We need the first gear of a wheel drive on a small wall-climbing crawler, 120 a year. It sits on a gearhead's output shaft: 7.98 mm diameter, with a fixed key 2 mm wide that reaches 4.8 mm from the axis. Measure from the shaft's 10 mm shoulder. The mating gear has 31 teeth, module 0.8, 20 degrees, and its axis is 20.4 mm away; its teeth run from 0.5 to 6.5 mm. At 7 mm a ball bearing's inner ring (8 bore, 10.2 outside) has to stop against your part without touching the outer ring, whose bore is 10.26. Torque is 2.8 N m steady and 7.6 N m for two seconds, in both directions, in grease. Nothing may be forced onto this shaft, because the gearhead's bearings would take the blow.

Centres of 20.4 mm against 31 teeth leave 20 teeth for this gear, on a 16 mm pitch circle. At 7.6 N m the tooth load is about 950 N. Over a 6 mm face, with a form factor of 0.32, that is some 620 MPa at the root for two seconds and 230 MPa in steady running. I take 16MnCr5, hobbed and case-hardened, with the bore ground afterwards.

The bore is 8.00 mm, so the gear slides on with 0.02 mm of play and is bonded; the key carries the torque. The broached keyway leaves 1.9 mm of metal under the tooth roots. A hub 10 mm across and 0.5 mm high stands on each face. One meets the shoulder, and the other stops the bearing's inner ring and clears the outer. As both faces are alike, it can't be fitted the wrong way round.

The model, in build123d:

```python
"""Pinion. Alike on both faces: one hub stops on the shaft's shoulder, and the other sets the bearing's inner ring.
z = 0 on the end of the teeth next to the shoulder; the shoulder itself is at z = -0.5."""

from math import acos, cos, degrees, pi, radians, sin, tan
from build123d import *

SEAM = 0.3
SIDES = (-1, 1)  # the two flanks of a tooth
SHAFT_D = 8
MODULE = 0.8
PINION_Z = 20
GEAR_W = 6
BACKLASH = 0.06
GEAR_HUB_H = 0.5
PINION_HUB_D = 10
PINION_KEY_W = 2
PINION_KEY_TO = 5


def polar(radius, angle, centre=(0, 0)):
    return centre[0] + radius * cos(radians(angle)), centre[1] + radius * sin(radians(angle))


def oblong(xs, ys, corner=0):
    with BuildSketch() as s:
        with Locations((sum(xs) / 2, sum(ys) / 2)):
            size = abs(xs[1] - xs[0]), abs(ys[1] - ys[0])
            RectangleRounded(*size, corner) if corner else Rectangle(*size)
    return s.sketch


def outline(points):
    """A polygon that faces up whichever way its points run."""
    turn = sum(a[0] * b[1] - b[0] * a[1] for a, b in zip(points, [*points[1:], points[0]]))
    with BuildSketch() as s:
        Polygon(*(points if turn > 0 else points[::-1]), align=None)
    return s.sketch


def tube_profile(bore, outside, length, edge=SEAM, start=0):
    """Radius and height round the section of a ring with broken edges."""
    a, b, end = bore / 2, outside / 2, start + length
    inside = [(a + edge, end), (a, end - edge), (a, start + edge), (a + edge, start)] if bore else [(0, end), (0, start)]
    return [(b - edge, start), (b, start + edge), (b, end - edge), (b - edge, end), *inside]


def section(profile):
    """A half section in radius and z, ready to revolve about z."""
    return Plane.XZ * outline(profile)


def gear_outline(teeth):
    """Involute teeth of 20 degrees, one of them on +x."""
    pitch_r = MODULE * teeth / 2
    base, tip, root = pitch_r * cos(radians(20)), pitch_r + MODULE, pitch_r - 1.25 * MODULE
    roll = lambda r: tan(acos(base / r)) - acos(base / r)
    half = lambda r: degrees((pi * MODULE / 2 - BACKLASH) / (2 * pitch_r) + roll(pitch_r) - roll(max(r, base)))
    radii = [root, (root + pitch_r) / 2, pitch_r, (pitch_r + tip) / 2, tip]
    edges = []
    for k in range(teeth):
        a, step = 360 * k / teeth, 360 / teeth
        edges += [Edge.make_spline([Vector(polar(r, a + s * half(r))) for r in radii]) for s in SIDES]
        edges.append(Edge.make_three_point_arc(*(polar(tip, a + s * half(tip)) for s in (-1, 0, 1))))
        edges.append(Edge.make_three_point_arc(*(polar(root, a + b) for b in (half(root), step / 2, step - half(root)))))
    face = Face(Wire(edges))
    return face if face.normal_at().Z > 0 else -face


def keyway(width, to):
    return oblong((0, to), (-width / 2, width / 2))


PINION_PROFILE = [
    (PINION_HUB_D / 2, -GEAR_HUB_H), (PINION_HUB_D / 2, 0), *tube_profile(0, MODULE * (PINION_Z + 2), GEAR_W, 0.2)[:4], (PINION_HUB_D / 2, GEAR_W),
    (PINION_HUB_D / 2, GEAR_W + GEAR_HUB_H), *tube_profile(SHAFT_D, PINION_HUB_D, GEAR_W + 2 * GEAR_HUB_H, start=-GEAR_HUB_H)[4:]]

with BuildPart() as p:
    revolve(section(PINION_PROFILE), Axis.Z)
    extrude(gear_outline(PINION_Z), GEAR_W + GEAR_HUB_H, both=True, mode=Mode.INTERSECT)
    extrude(keyway(PINION_KEY_W + 0.02, PINION_KEY_TO), GEAR_W + GEAR_HUB_H, both=True, mode=Mode.SUBTRACT)

result = p.part
```
